The right-hand gear train of a small tracked robot needs an outer cover that also steadies the motor's shaft. Distances outward are from the robot's middle plane; the rest are from the motor's axis, 29.5 mm above the floor. The housing's back wall ends at 26 mm out, and the body's wall stands at 31.3. The shaft's 1.5 mm end runs in a flanged bush, 3 mm across and 1.3 long, under a few newtons from gears and track. A 1.5 mm layshaft pin, 4.6 ahead and 12.7 below, ends at 30 out and carries a wheel 21.7 mm across with its outer face at 29.3 and 0.2 free on its inner side. A 19.4 mm wheel turns on the motor's axis. Two cored bosses, 3.8 mm across and reaching 29.7, stand 13.7 ahead and 2.1 below, and 9.1 behind and 10.3 below. The body is a ball of 48 mm radius, centred 12 above and 5.5 ahead. Pet hair is about; 200,000 a year.

The bush has to line up with a shaft held elsewhere, so location comes first and closing the housing second. I mould the cover in PC-ABS, stiff and tough enough at thin walls, and draw it along the shaft.

A collar fits over the front boss and a blind hole takes the end of the layshaft's pin. These two locate the cover, and two countersunk 1.7 mm screws only hold it on. The blind end also keeps the pin from walking out. The bush is pressed into a hole 0.04 mm under its size.

The cover is 5 mm deep, with a 1.3 mm face and 1.15 mm side walls that follow the large wheel about 0.4 mm away, which leaves hair little room. A small boss round the pin stops that wheel after 0.2 mm outward; with the 0.2 on its inner side, its end play is 0.4 mm. The top is open 3 mm above the shaft, since the wheel there reaches higher. The foot is trimmed to the ball. A nick marks the top front corner and a low pad the front edge.

The model, in CadQuery:

```python
"""Right gear cover. X is measured from the robot's middle plane, with the right at -X, and ahead is -Y. Z is the height above the floor; the motor's axis lies at Y 5.5, Z 29.5."""

import math
import cadquery as cq

BALL_R = 48
BALL_Z = 41.5
DRAFT = 0.7
TRACK_X = 19.5
END_PLAY = 0.2
DRUM_W = 9
DRUM_Y = 5.5
DRUM_Z = 29.5
DRUM_X = TRACK_X - DRUM_W / 2
COARSE = 1
DRUM_TEETH = 18
SMALL_TEETH = 9
FINE_FACE = (12.7, 14.3)
CENTRES, LAY_ANGLE = COARSE * (DRUM_TEETH + SMALL_TEETH) / 2, 250
LAY_Y, LAY_Z = DRUM_Y + CENTRES * math.cos(math.radians(LAY_ANGLE)), DRUM_Z + CENTRES * math.sin(math.radians(LAY_ANGLE))
PIN_D, PIN_L, PIN_X = 1.5, 10, 20
BUSH_D, BUSH_L, BUSH_FLANGE, BUSH_LIP = 3, 1.3, 4, 0.3
PRESS = 0.04
PUSH = 0.05
THIN = 1.3
TOWER_TOP = 32.5
COVER_X = 26
COVER_OUT = 31
HOUSING_FRONT, HOUSING_WAIST, HOUSING_REAR, SKIRT_Z, COVER_WALL = -11.5, 13.3, 17.9, 4.5, 1.15  # left and right alike
COVER_NICK, COVER_PAD, COVER_PAD_Z = (0.7, 3), (0.3, 4), 16  # a nick in the top front corner, and a pad on the right cover's front
COVER_SCREWS, COVER_BOSS_D = ((-8.2, 27.4), (14.6, 19.2)), 3.8


def slope(length, angle=DRAFT):
    return length * math.tan(math.radians(angle))


def post(d, x0, x1, at, draft=DRAFT):
    """A round boss or core pin that is d across at x0 and narrows toward x1."""
    length = abs(x1 - x0)
    foot, way = cq.Vector(x0, *at), cq.Vector(math.copysign(1, x1 - x0), 0, 0)
    if draft:
        solid = cq.Solid.makeCone(d / 2, d / 2 - slope(length, draft), length, foot, way)
    else:
        solid = cq.Solid.makeCylinder(d / 2, length, foot, way)
    return cq.Workplane(obj=solid)


def drafted(points, length):
    """A block on the cover's joint face that narrows outward and keeps its corners sharp."""
    foot = cq.Workplane("YZ", origin=(COVER_X, 0, 0)).polyline(points).close().val()
    tip = foot.offset2D(-slope(length), "intersection")[0].moved(cq.Location(cq.Vector(length, 0, 0)))
    return cq.Workplane(obj=cq.Solid.makeLoft([foot, tip]))


def countersink(at):
    """The seat of a countersunk 1.7 screw that goes in from the cover's outside."""
    return (
        cq.Workplane("XY", origin=(COVER_OUT, *at))
        .polyline([(0.1, 0), (0.1, 1.65), (-0.15, 1.65), (-0.85, 0.95), (-2, 0.95), (-2, 0)])
        .close()
        .revolve(360, (0, 0, 0), (1, 0, 0))
    )


def gear_room(wall, top):
    """The room in a gear cover, open at the top."""
    front, waist, rear, floor = HOUSING_FRONT + wall, HOUSING_WAIST - wall, HOUSING_REAR - wall, SKIRT_Z + wall - 0.05
    return [(front, floor + 4), (front + 4, floor), (waist - 4, floor), (waist, floor + 4), (waist, 13 + wall / 2), (rear, 16.2 + wall / 2), (rear, top), (front, top)]


def make_left_gear_cover():
    """A collar on the chassis's front boss pilots it and the layshaft's pin clocks it, so that the screws only hold it on."""
    depth = COVER_OUT - COVER_X
    ball = cq.Workplane(cq.Plane(origin=(0, 0, BALL_Z), xDir=(0, 1, 0), normal=(0, 0, 1))).sphere(BALL_R)
    nick = cq.Workplane("XY", origin=(COVER_OUT, HOUSING_FRONT, TOWER_TOP)).polygon(4, 2 * COVER_NICK[0]).extrude(-COVER_NICK[1])
    cover = (
        drafted([(HOUSING_FRONT, SKIRT_Z), (HOUSING_WAIST, SKIRT_Z), (HOUSING_WAIST, 12.8), (HOUSING_REAR, 16), (HOUSING_REAR, TOWER_TOP), (HOUSING_FRONT, TOWER_TOP)], depth)
        .intersect(ball)  # trims its foot to the ball
        .cut(nick)
        .cut(drafted(gear_room(COVER_WALL, TOWER_TOP + 1), depth - THIN))
        .union(post(3.6, COVER_OUT - 1, DRUM_X + FINE_FACE[1] + END_PLAY, (LAY_Y, LAY_Z)))
        .union(post(COVER_BOSS_D + 1.5, COVER_OUT - 1, COVER_OUT - THIN - 1, COVER_SCREWS[0]))
        .cut(post(COVER_BOSS_D - 2 * slope(depth - THIN + 0.5) + PUSH, COVER_OUT - THIN, COVER_X, COVER_SCREWS[0], -2))
        .cut(post(BUSH_D - PRESS, COVER_X, COVER_OUT + 1, (DRUM_Y, DRUM_Z), 0))
        .cut(post(BUSH_FLANGE + 0.2, COVER_X, COVER_OUT - BUSH_L + BUSH_LIP, (DRUM_Y, DRUM_Z), 0))
        .cut(post(PIN_D + PUSH, COVER_X, PIN_X + PIN_L + 0.25, (LAY_Y, LAY_Z), 0))  # blind: the pin can't walk out
    )
    for at in COVER_SCREWS:
        cover = cover.cut(countersink(at))
    return cover


pad_front, pad_back = HOUSING_FRONT - COVER_PAD[0], HOUSING_FRONT + COVER_PAD[0]
pad_low, pad_high = COVER_PAD_Z - COVER_PAD[1] / 2, COVER_PAD_Z + COVER_PAD[1] / 2
pad = drafted([(pad_front, pad_low), (pad_back, pad_low), (pad_back, pad_high), (pad_front, pad_high)], COVER_OUT - COVER_X - THIN / 2)

result = make_left_gear_cover().union(pad).mirror("YZ")
```
